Resin and hardener must stay apart between a two-needle valve and a disposable spinning mixer. Design the block between them. Datum: the mixer's axis at the block's underside, y rear, z up.
- The valve body sits at z 22, with M4 threads at (±21, 14), (±21, −18) and (0, −50).
- Poppets of 7.8 mm at (±17.25, −38.5) reach down to z 18.5 shut and 14.5 open.
- A plate at y 24 takes M4 screws from the front at x ±29, z 6 and 16.
- The mixer's 25 mm bell stops at z 11, under a 19 × 1.8 O-ring. Its holder's M27 × 1.5 thread reaches z 6.4, and the holder's collar below the block is 32 mm across.
- A 5 mm spindle passes through a 9 × 4 pressed seal. Its 10 mm bush reaches down to z 19.
- 16 bar. Seal leakage must show outside.
- 120 a year.

Crossing passages at this volume suit a block of 6061, milled, cross-drilled and anodised.

Each poppet opens into a pocket 10 mm wide and 8.5 mm deep, leaving 1 mm below it when open. From the rear, a 5 mm channel at x ±8.5 runs to each pocket, and M6 screws plug the ends. A 3 mm hole drops from each channel into the bell, so the liquids first meet in the mixer. The channels pass the seal's bore with 1.5 mm of metal between.

An O-ring groove surrounds each pocket, with 3.2 mm between the two. At 16 bar each ring's area lifts with π/4 × 25.6² × 1.6 = 820 N. Both loads act at y −38.5, between the front M4 screw and the middle pair, so the front one takes the most: 1640 × 20.5 / 32 = 1050 N. In class 8.8 it is tightened to about 4 kN, so the joint stays shut.

The seal lies flush with the bell's roof, so no resin cures in a recess below it. Above it, a slot leads leakage to a 3 mm hole at y 18, clear of the holder.

CAD program (CadQuery, mm):

```python
"""Manifold. Leads resin and hardener apart to the mixer's bell."""

import math
import cadquery as cq

VALVE_W = 70
VALVE_Y = (-56, 24)
MANIFOLD_H = 22
NEEDLE_AT = [(17.25, -38.5), (-17.25, -38.5)]
SEAL_W = 4
VALVE_BOLTS = [(x, z) for x in (-29, 29) for z in (6, 16, 64)]
MANIFOLD_BOLTS = [(-21, 14), (21, 14), (-21, -18), (21, -18), (0, -50)]
POCKET_X, POCKET_W, POCKET_DEEP = 10, 10, 8.5  # from under each needle inward to its channel
CHANNEL_X, CHANNEL_Z, PLUG_L, OUTLET_X = 8.5, 16.5, 16, 7.5
VALVE_CORD, VALVE_GROOVE_W, VALVE_GROOVE_DEEP, POCKET_RING_X, POCKET_RING = 1.8, 2.381, 1.35, 14.4, 22  # the O-rings are squeezed 25% and fill 79%
BELL_BORE = 19
BELL_SEAT = 11
BELL_ROOF = BELL_SEAT + VALVE_GROOVE_DEEP
SPINDLE_SEAL_D, SPINDLE_WAY, BUSH_D, BUSH_Z = 9, 7, 10, (19, 35)  # the seal lies flush with the bell's roof, and the bush centres the manifold
WEEP_W, WEEP_DEEP, WEEP_Y = 4, 5, 18  # what passes the seal drips out beside the holder
HOLDER_THREAD = 27
HOLDER_NOSE = 6.4
TAP_DRILL = {3: 2.5, 4: 3.3, 5: 4.2, 6: 5, 8: 6.8, HOLDER_THREAD: 25.5}
CLEARANCE = {3: 3.4, 4: 4.5, 5: 5.5, 6: 6.6, 8: 9}  # ISO 273, medium
COUNTERBORE = {3: 6.5, 4: 8, 5: 9.5, 6: 11}
LEAD_IN = 0.5

POCKET_RINGS = [(x, NEEDLE_AT[0][1]) for x in (-POCKET_RING_X, POCKET_RING_X)]
POCKET_GROOVE_R = POCKET_RING / 2 + VALVE_CORD - VALVE_GROOVE_W / 2  # the ring lies against the groove's outer wall

bottom = cq.Workplane("XY")
top = cq.Workplane("XY", origin=(0, 0, MANIFOLD_H))
front = cq.Workplane("XZ", origin=(0, VALVE_Y[0], 0))
back = cq.Workplane("XZ", origin=(0, VALVE_Y[1], 0))
valve_bolts = [(x, z) for x, z in VALVE_BOLTS if z < MANIFOLD_H]


def bell_and_spindle():
    """The stepped bore on the z axis; threads stand at their major diameter."""
    thread_r, drill_r = HOLDER_THREAD / 2, TAP_DRILL[HOLDER_THREAD] / 2
    thread_z = HOLDER_NOSE + 2.3
    bell_r = BELL_BORE / 2 + VALVE_CORD
    seal_r, seal_z = SPINDLE_SEAL_D / 2, BELL_ROOF + SEAL_W
    way_r = SPINDLE_WAY / 2
    bush_r, bush_z = (BUSH_D + 0.07) / 2, BUSH_Z[0] - 0.5
    return (
        cq.Workplane("XZ")
        .polyline([
            (0, 0), (thread_r, 0), (thread_r, thread_z),
            (drill_r, thread_z), (drill_r, BELL_SEAT),
            (bell_r, BELL_SEAT), (bell_r, BELL_ROOF),
            (seal_r, BELL_ROOF), (seal_r, seal_z),
            (way_r, seal_z), (way_r, bush_z),
            (bush_r, bush_z), (bush_r, MANIFOLD_H - LEAD_IN),
            (bush_r + LEAD_IN, MANIFOLD_H), (0, MANIFOLD_H),
        ])
        .close()
        .revolve(360, (0, 0), (0, 1))
    )


def channel():
    """Drilled from the back to the pocket, and threaded for a plug."""
    start = cq.Workplane("XZ", origin=(CHANNEL_X, VALVE_Y[1], CHANNEL_Z))
    thread = start.circle(6 / 2).extrude(PLUG_L + 4)
    depth = VALVE_Y[1] - NEEDLE_AT[0][1] - 2
    return thread.union(start.circle(TAP_DRILL[6] / 2).extrude(depth, combine=False))


def outlet():
    """Drilled from the bell's roof up into the channel."""
    r, depth = 3 / 2, CHANNEL_Z - BELL_ROOF
    return (
        cq.Workplane("XZ", origin=(OUTLET_X, 0, BELL_ROOF))
        .polyline([(0, 0), (r, 0), (r, depth), (0, depth + r / math.tan(math.radians(59)))])
        .close()
        .revolve(360, (0, 0), (0, 1))
    )


manifold = (
    cq.Workplane("XY", origin=(0, sum(VALVE_Y) / 2, 0))
    .rect(VALVE_W, VALVE_Y[1] - VALVE_Y[0])
    .extrude(MANIFOLD_H)
    .edges("|Z")
    .fillet(1)
    # needle pockets
    .copyWorkplane(top)
    .pushPoints([((x + math.copysign(POCKET_X, x)) / 2, y) for x, y in NEEDLE_AT])
    .slot2D(NEEDLE_AT[0][0] - POCKET_X + POCKET_W, POCKET_W)
    .cutBlind(-POCKET_DEEP)
    # weep slot and hole
    .copyWorkplane(top)
    .pushPoints([(0, WEEP_Y / 2)])
    .slot2D(WEEP_Y + WEEP_W, WEEP_W, 90)
    .cutBlind(-WEEP_DEEP)
    .copyWorkplane(bottom)
    .pushPoints([(0, WEEP_Y)])
    .circle(3 / 2)
    .cutBlind(MANIFOLD_H - WEEP_DEEP)
    # O-ring grooves
    .copyWorkplane(top)
    .pushPoints(POCKET_RINGS)
    .circle(POCKET_GROOVE_R + VALVE_GROOVE_W / 2)
    .pushPoints(POCKET_RINGS)
    .circle(POCKET_GROOVE_R - VALVE_GROOVE_W / 2)
    .cutBlind(-VALVE_GROOVE_DEEP)
    # manifold bolts, counterbored from below
    .copyWorkplane(bottom)
    .pushPoints(MANIFOLD_BOLTS)
    .circle(CLEARANCE[4] / 2)
    .cutBlind(MANIFOLD_H)
    .copyWorkplane(bottom)
    .pushPoints(MANIFOLD_BOLTS)
    .circle(COUNTERBORE[4] / 2)
    .cutBlind(5)
    # the long holes from front to back, counterbored in front
    .copyWorkplane(back)
    .pushPoints(valve_bolts)
    .circle(CLEARANCE[4] / 2)
    .cutBlind(VALVE_Y[1] - VALVE_Y[0])
    .copyWorkplane(front)
    .pushPoints(valve_bolts)
    .circle(COUNTERBORE[4] / 2)
    .cutBlind(-7)
)

manifold = manifold.cut(bell_and_spindle())
for passage in (channel(), outlet()):
    manifold = manifold.cut(passage).cut(passage.mirror("YZ"))

result = manifold
```
